A pipette's volume counter stacks three wheels round its setting screw. This is the lowest: it turns with the screw and moves the next wheel on by a tenth each turn, through a small pinion.
- Datum: the wheel's underside.
- Screw: 8.5 mm across with two flats 7.2 mm apart. It slides lengthwise through the wheel while turning it.
- Pinion: axis 9.8 mm from the screw's; eight teeth, module 0.7, 7 mm across the tips. Its teeth span 5.1 to 8.0 mm above the datum, and every second one reaches down to 3.8 mm. It is loose along its pin and rests on this wheel.
- Once a turn the pinion must move a quarter turn; otherwise it must stay locked.
- The next wheel starts at 6.5 mm. The bay is 15.6 mm wide.
- The edge, seen through a window, must show fiftieths of a turn.
- Dry running, light load.

The wheel has to carry once a turn and lock the pinion the rest of the time. It is moulded in acetal, which runs dry against the pinion and the screw.

The bore copies the screw's section, 7.35 mm across its flats, so the screw drives it and still slides through. A plain rim, 14.96 mm across and 5 mm high, stands between two of the pinion's long teeth and stops it turning. Two teeth on top, up to 6.4 mm, move the eight-tooth pinion by two teeth, a quarter turn. A notch 1.5 mm deep in the rim lets the long tooth pass.

The long teeth reach 1.3 mm below the pinion's face, so the loose pinion can sink 0.2 mm into the notch. A bevel on the rim, 0.8 mm wide and 0.5 mm high, lifts the next short tooth back on top. Fifty grooves in the edge mark the fractions of a turn.

The model, in build123d:

```python
"""Drive wheel."""

from math import acos, cos, degrees, pi, radians, sin, tan
from build123d import *

BARREL_D = 8.5
BARREL_AF = 7.2
MODULE = 0.7
WHEEL_TEETH = 20
BACKLASH = 0.24
WHEEL_R = 7.48
GEAR_H = 1.6
DRUM_H = 3.4
CARRY_H = 1.4
NOTCH_H = 1.5
RAMP_L, RAMP_H = 0.8, 0.5  # a pinion sinks into the notch during a carry, and climbs back over the rim's bevel
UP = (Align.CENTER, Align.CENTER, Align.MIN)
CUT = Mode.SUBTRACT


def polar(r, angle, x=0, y=0):
    return x + r * cos(radians(angle)), y + r * sin(radians(angle))


def spun(*points, mode=Mode.ADD):
    """Revolves an outline of (radius, z) about Z."""
    with BuildSketch(Plane.XZ) as outline:
        with BuildLine():
            Polyline(*points, close=True)
        make_face()
    return revolve(outline.sketch, Axis.Z, mode=mode)


def gear(teeth, root, tip, start, every=1):
    """Involute teeth, the first at the angle start; with every = 2 each second one is left out."""
    pitch, step = MODULE * teeth / 2, 360 / teeth * every
    base = pitch * cos(radians(20))
    involute = lambda r: tan(a := acos(base / r)) - a
    flank = [(r, degrees((pi * MODULE - BACKLASH) / 4 / pitch + involute(pitch) - involute(r))) for r in (base, (base + tip) / 2, tip)]
    foot, land = flank[0][1], flank[2][1]
    with BuildSketch() as outline:
        with BuildLine():
            for at in (start + k * step for k in range(teeth // every)):
                for side in (-1, 1):
                    Line(polar(root, at + side * foot), polar(base, at + side * foot))
                    ThreePointArc(*[polar(r, at + side * half) for r, half in flank])
                CenterArc((0, 0), tip, at - land, 2 * land)
                CenterArc((0, 0), root, at + foot, step - 2 * foot)
        make_face()
    return outline.sketch


ticks = 50
driven = False

root, step, rim = MODULE * (WHEEL_TEETH / 2 - 1.25), 360 / WHEEL_TEETH, GEAR_H + DRUM_H
teeth, low = gear(WHEEL_TEETH, root, WHEEL_R, step / 2), GEAR_H if driven else 0
sector = lambda half, mode: Polygon((0, 0), polar(10, 180 + step - half), polar(10, 180 + step + half), align=None, mode=mode)
with BuildPart() as p:
    spun((0, low), (WHEEL_R, low), (WHEEL_R, rim - RAMP_H), (WHEEL_R - RAMP_L, rim), (0, rim))
    with Locations((0, 0, low)):
        with PolarLocations(WHEEL_R, ticks):
            Box(0.35, 0.35, GEAR_H + 1.2 - low, align=UP, rotation=(0, 0, 45), mode=CUT)
    if driven:
        extrude(teeth, GEAR_H)
    with BuildSketch(Plane.XY.offset(rim)):  # notch in the locking rim
        sector(step / 2, Mode.ADD)
        add(teeth, mode=CUT)
    extrude(amount=-NOTCH_H, mode=CUT)
    with BuildSketch(Plane.XY.offset(rim - RAMP_H)):  # two carry teeth
        add(teeth)
        sector(step, Mode.INTERSECT)
        Circle(root)
    extrude(amount=RAMP_H + CARRY_H)
    with BuildSketch():
        Circle(BARREL_D / 2 + 0.1)
        if not driven:
            Rectangle(2 * BARREL_D, BARREL_AF + 0.15, mode=Mode.INTERSECT)
    extrude(amount=rim + CARRY_H, mode=CUT)

result = p.part
```
